- The body of a latch that catches a vehicle's lift post from above. Heights are from its bottom face.
- Post: 114 mm at its widest; it enters from below.
- Below: a cone with a 132 mm throat leads the post in, and must meet no ledge.
- Above: a bell mouth, 160 mm across its foot, sits at height 160.
- Four locking cylinders point inward at height 77, 90° apart. Each has a flange 80 mm high and 64 mm wide, whose face is 88 mm from the axis. Its spigot is 36 mm across and 29 mm long, with four M8 screws on a 46 mm square and a 6 mm dowel 31 mm above its axis.
- Four 20 mm plates hold the barrel at 45° between the cylinders.
- Load: 36 kN down, shared by the four pins.
- Sea spray. Six a year.

The cylinders set the wall. Each spigot needs 29 mm of support, so the barrel is 190 mm outside and 116 mm in bore, with 37 mm of wall. Each pin's 9 kN bears on the seat at 9,000 / (36 × 29) = 8.6 MPa on average. It acts 26 mm inboard of the spigot's middle, so the inner edge sees up to 8.6 × (1 + 6 × 26 / 29) = 55 MPa, about half the 105 MPa yield that welding leaves in 6061-T6.

It is turned from tube, which wastes less than solid bar. The post has 1 mm a side in the bore. A lead-in opens from 116 mm to 134 mm over the lowest 14 mm. That is wider than the cone's throat, so the rising post finds no edge to catch on.

Four flats are milled 88 mm from the axis. Each is 84 mm high, 2 mm more than the flange at either end, and gives it a square seat. The 36 mm bores, M8 threads and dowel holes are cut from these flats. The dowel fixes each cylinder's rotation, so its pin's flat faces up.

The model, in CadQuery:

```python
"""Barrel. Each latch cylinder has a milled flat, a bore for its spigot, four threads, and a dowel that sets its pin's flat level."""

import cadquery as cq

LATCH_Z = 1207
LATCH_NOSE = 36
LATCH_SEAT_R = 88
LATCH_FLAT_HALF = 42
LATCH_SCREWS = [(x, y) for x in (-23, 23) for y in (-23, 23)]
LATCH_DOWEL = (31, 0)
DOWEL_D = 6
DOWEL_SUNK = 12
BARREL_Z = 1130
BARREL_R = 95
BELL_Z = 1290
FUNNEL_THROAT_R = 66
BARREL_BORE_R = 58
PITCH = {3: 0.5, 4: 0.7, 5: 0.8, 6: 1, 8: 1.25, 10: 1.5, 12: 1.75, 16: 2, 20: 2.5}
UP = (0, 0, 1)
FORE = (-1, 0, 0)
AFT = (1, 0, 0)
PORT = (0, -1, 0)
STARBOARD = (0, 1, 0)


def turned(corners):
    """Corners (radius, z) revolved about Z."""
    return cq.Workplane("XZ").polyline(corners).close().revolve(360, (0, 0, 0), (0, 1, 0))


def drilled(d, depth):
    """A blind hole from z = 0 down, with the drill's point."""
    return turned([(0, 3), (d / 2, 3), (d / 2, -depth), (0, -depth - 0.3 * d)])


def tapped(d, depth, pitch=None):
    """A blind thread from z = 0 down, drilled three pitches deeper."""
    pitch = pitch or PITCH[d]
    core, foot = round(d - pitch + 0.01, 1) / 2, -depth - 3 * pitch
    return turned([(0, 3), (d / 2, 3), (d / 2, -depth), (core, -depth), (core, foot), (0, foot - 0.6 * core)])


LATCHES = {"port latch": PORT, "starboard latch": STARBOARD, "fore latch": FORE, "aft latch": AFT}
BARREL_SEATS = [
    cq.Plane(
        origin=cq.Vector(0, 0, LATCH_Z - BARREL_Z) + cq.Vector(out) * LATCH_SEAT_R,
        xDir=UP,
        normal=out,
    )
    for out in LATCHES.values()
]

length = BELL_Z - BARREL_Z
barrel = turned([(FUNNEL_THROAT_R + 1, 0), (BARREL_R, 0), (BARREL_R, length), (BARREL_BORE_R, length), (BARREL_BORE_R, 14)])

thread = tapped(8, 16).val()
dowel = drilled(DOWEL_D, DOWEL_SUNK + 2).val()

for place in BARREL_SEATS:
    seat = cq.Workplane(place)
    flat = seat.box(2 * LATCH_FLAT_HALF, 100, 10, centered=(True, True, False))
    nose = seat.workplane(offset=1).circle(LATCH_NOSE / 2).extrude(-46)
    threads = seat.pushPoints(LATCH_SCREWS).eachpoint(lambda loc: thread.moved(loc), True)
    pin = seat.pushPoints([LATCH_DOWEL]).eachpoint(lambda loc: dowel.moved(loc), True)
    barrel = barrel.cut(flat).cut(nose).cut(threads).cut(pin)

result = barrel
```
